Sixty of these a year will tilt the front rotors of a survey drone, each through 100° at up to 375°/s. All positions are along the shaft from the rotor's centre, inward. A cradle with the motor sits at 15 to 25 mm, a seal's 12 mm lip at about 28, two bearings of 10 mm bore and 4 mm width at 31.7 and 63.3, and the driving gear at 65.3 to 76.3. The motor's three 3 mm wires have to cross the joint along the axis, in an insulating sleeve of 7.1 mm. The gear brings up to 2.2 N m. The rotor pulls with 29 N, and when tilted at full speed it adds 3.2 N m of bending. Snow and −30 °C reach the outer end.

The wires decide the form: a bore of 7.2 mm inside a 10 mm journal leaves a 1.4 mm wall. Keys or cross pins would cut that wall or block the bore, so the torque goes through two flats at each end, 9 mm across, which still leave 0.9 mm.

At the cradle's inner face bending is 29 N × 25 mm plus 3.2 N m, or 3.9 N m. The flatted section has about 65 mm³, so the stress is 60 MPa. The shaft is turned from stainless 420, hardened, then ground on journals and flats. That saves the shaft's own flats from wear and resists the wet. The cradle is softer aluminium, and the bores of cradle and gear are 0.04 mm wider across the flats, so retaining compound fills that room and keeps both from working loose under a reversing load.

Between cradle and outer bearing a 12 mm collar gives the seal its lip surface. It steps down to 11.2 mm at the bearing, so it touches the inner ring only. Circlip grooves at both ends hold gear and cradle, with 0.3 mm spare for the stack's scatter.

The model, in CadQuery:

```python
"""Front shaft, along z. The rotor's centre is at z = 0, and the brief's distances inward are negative z."""

import cadquery as cq

SIDES = (1, -1)  # the two flats, toward +x and -x
FAR = 60  # a cut that runs right through
GEAR_W = 5
GEAR_HUB_L = 5
GEAR_BOSS_L = 0.5
GEAR_L = GEAR_W + GEAR_HUB_L + 2 * GEAR_BOSS_L
SHAFT_D, SHAFT_FIT, SHAFT_BORE, COLLAR_D, LEAD_IN = 10, 0.01, 7.2, 12, 0.3
FLATS = 9
FLANGE_T = 0.8
ABUTMENT_D = 11.2
SEAL_SEAT = 4.5
CLIP_GROOVE = 9.6
CLIP_SLOT = 1.1
CLIP_LAND = 1.3
CLIP_SPARE = 0.3
BLOCK_FACE, BOSS_END = -26, -64.5
GEAR_Y = BOSS_END - FLANGE_T - GEAR_L
CRADLE_IN = -25
CRADLE_OUT = -15

JOURNAL = SHAFT_D - SHAFT_FIT  # g6
COLLAR_FROM = BLOCK_FACE - SEAL_SEAT + FLANGE_T
GEAR_GROOVE, CRADLE_GROOVE = GEAR_Y - CLIP_SPARE, CRADLE_OUT + CLIP_SPARE  # each groove's wall toward the shaft's middle
SHAFT_END, SHAFT_TIP = GEAR_GROOVE - CLIP_SLOT - CLIP_LAND, CRADLE_GROOVE + CLIP_SLOT + CLIP_LAND
FRONT_FLATS = ((SHAFT_END, GEAR_Y + GEAR_L + CLIP_SPARE), (CRADLE_IN, SHAFT_TIP))


def clip_end(groove, sign):
    """A shaft's profile from a circlip's groove out to its end."""
    r, far = JOURNAL / 2, groove + sign * CLIP_SLOT
    return [
        (r, groove),
        (CLIP_GROOVE / 2, groove),
        (CLIP_GROOVE / 2, far),
        (r, far),
        (r, far + sign * (CLIP_LAND - LEAD_IN)),
        (r - LEAD_IN, far + sign * CLIP_LAND),
    ]


r, collar, bore, step = JOURNAL / 2, COLLAR_D / 2, SHAFT_BORE / 2, COLLAR_FROM + GEAR_BOSS_L
profile = [
    (bore, SHAFT_END),
    *clip_end(GEAR_GROOVE, -1)[::-1],
    (r, COLLAR_FROM),
    (ABUTMENT_D / 2, COLLAR_FROM),
    (ABUTMENT_D / 2, step),
    (collar, step),
    (collar, CRADLE_IN - LEAD_IN),
    (collar - LEAD_IN, CRADLE_IN),
    (r, CRADLE_IN),
    *clip_end(CRADLE_GROOVE, 1),
    (bore, SHAFT_TIP),
]
shaft = cq.Workplane("XZ").polyline(profile).close().revolve(360, (0, 0), (0, 1))

for start, end in FRONT_FLATS:
    flats = (
        cq.Workplane("XY", origin=(0, 0, start))
        .pushPoints([(side * (FLATS + FAR) / 2, 0) for side in SIDES])
        .rect(FAR, 2 * FAR)
        .extrude(end - start)
    )
    shaft = shaft.cut(flats)

result = shaft
```
